Drips from tubes above must not fall on a small motor-driven hose pump on the front of our machine. Give it a roof.

On the panel, x runs from the cabinet's left side and z up from the bench. The pump's body is 33 mm across, centred at x 78, z 236, and stands 21 mm out. A frame 1.5 mm thick covers the panel left of x 46. Another module's plate begins at z 281 above, from x 99 on. The panel has M3 threads at (70, 267) and (94, 267), and one at (55, 260) for the 3 mm stem of a tube clip with a 12 × 10 mm head.

The drips may be DMF or piperidine, and people reach past the edge with bare hands. 60 a year.

A roof and a leg to fix it by make a simple angle. It is 2 mm stainless 304, laser-cut, bent once and passivated; there is no paint for solvent to lift.

The roof runs from x 47 to 102, so it overlaps the 33 mm body on both sides and stays 1 mm off the frame. It reaches 40 mm out from the panel, 19 more than the pump. Its two front corners have a 6 mm radius for the sake of hands. That doesn't blunt the edges themselves, which the laser leaves sharp: all of them are deburred and rounded to about 0.3 mm before the part is passivated. The program draws them sharp and gives the rounding as a note.

The highest point is at z 275.8, 5 mm under the plate above. The leg hangs down to z 254 and ends 1.5 mm above the pump. It has three 3.4 mm holes: two for the screws, and one that lets the tube clip's stem pass through to the panel. The screws lie below the roof and are driven straight from the front.

A level roof isn't good enough. The rounded bend leaves a gutter against the panel, into which solvent would run back, to creep down behind the leg and onto the pump. So the bend is closed by 3°, to 87° between leg and roof. The front edge lies 40 × tan 3° = 2.1 mm lower and sheds the drips 19 mm ahead of the pump. The last 4 mm, on the bend itself, still slope to the panel. The tubes above hang some 40 mm out and don't drip there, but solvent that ran down the panel could still get behind the leg. Some 5 mm stay free between the screws' axes and the roof for the key.

The part in CadQuery (millimetres):

```python
"""Pump shield."""

import math
import cadquery as cq

SHIELD_X, SHIELD_Z, SHIELD_OUT, SHIELD_T = (47, 102), (254, 276), 40, 2
SHIELD_SLOPE = math.radians(3)
SHIELD_FALL = SHIELD_OUT * math.tan(SHIELD_SLOPE)  # the front edge lies that much lower and sheds the drips
TUBE_CLIPS = [(55, 451), (55, 260)]
SHIELD_SCREWS = [(70, 267), (94, 267)]

# the inside of the bend, before rounding
inner_z = SHIELD_Z[1] - SHIELD_T * math.tan(SHIELD_SLOPE) - SHIELD_T / math.cos(SHIELD_SLOPE)

shield = (
    cq.Workplane("YZ", origin=(SHIELD_X[0], 0, 0))
    .polyline(
        [
            (0, SHIELD_Z[0]),
            (0, SHIELD_Z[1]),
            (-SHIELD_OUT, SHIELD_Z[1] - SHIELD_FALL),
            (
                -SHIELD_OUT + SHIELD_T * math.sin(SHIELD_SLOPE),
                SHIELD_Z[1] - SHIELD_FALL - SHIELD_T * math.cos(SHIELD_SLOPE),
            ),
            (-SHIELD_T, inner_z),
            (-SHIELD_T, SHIELD_Z[0]),
        ]
    )
    .close()
    .extrude(SHIELD_X[1] - SHIELD_X[0])
)

# the bend
shield = shield.edges("|X").edges(">Z").fillet(2 * SHIELD_T)
shield = (
    shield.edges("|X")
    .edges(cq.selectors.NearestToPointSelector((sum(SHIELD_X) / 2, -SHIELD_T, inner_z)))
    .fillet(SHIELD_T)
)

# all edges are also deburred and rounded to 0.3, which is left undrawn
shield = shield.faces("<Y").edges("not |X").fillet(6)

holes = (
    cq.Workplane("XZ")
    .pushPoints([*SHIELD_SCREWS, TUBE_CLIPS[1]])
    .circle(3.4 / 2)
    .extrude(SHIELD_T)
)

result = shield.cut(holes)
```
